This part ties together the feet of a forklift mast's two outer rails, and the lift rams stand on it. Dimensions are from the mast's middle and forward from the chassis bulkhead that the mast is bolted to.

The rails are channels. Each covers x = 255 to 293 and 25 to 127 forward, and is welded on from above. The rams stand at x = ±320, 83 forward, on feet 37 mm in diameter. Each pushes down with up to 9.1 kN. When the forks come down, the inner mast's rails land on this part as well, just inside the outer rails.

The top lies 80 mm above the floor; keep at least 55 mm of ground clearance. Fitters reach around it with their hands. Quantity: 300 a year.

The rams stand 27 mm outside the rails' webs, so the part works as a short cantilever at each end. A flat S355 plate 19.05 mm thick does this without ribs: 9.1 kN × 27 mm on a section 137 mm wide gives about 30 MPa. Its underside stays 61 mm above the floor.

The plate is 704 mm long, which carries it 32 mm past each ram's axis, so the whole foot of the ram is supported. It starts at the bulkhead's face and runs 137 mm forward, 10 mm beyond the rails, to leave a ledge for the fillet weld. The inner rails land on the same flat top, so no separate stops are needed.

It is plasma-cut with no holes. The front corners are rounded to 20 mm and the edges broken, because hands work there.

CAD program (CadQuery, mm):

```python
"""Foot plate. y runs to the rear, and the bulkhead's face is at y = 235; z = 0 is the plate's underside."""

import cadquery as cq

T19 = 19.05
FRONT_Y = 235
OUTER_Y = 108
RAM_X = 320

result = (
    cq.Workplane("XY", origin=(0, OUTER_Y - 10, 0))
    .box(2 * (RAM_X + 32), FRONT_Y - (OUTER_Y - 10), T19, centered=(True, False, False))
    .edges("|Z and <Y")
    .fillet(20)
)
```
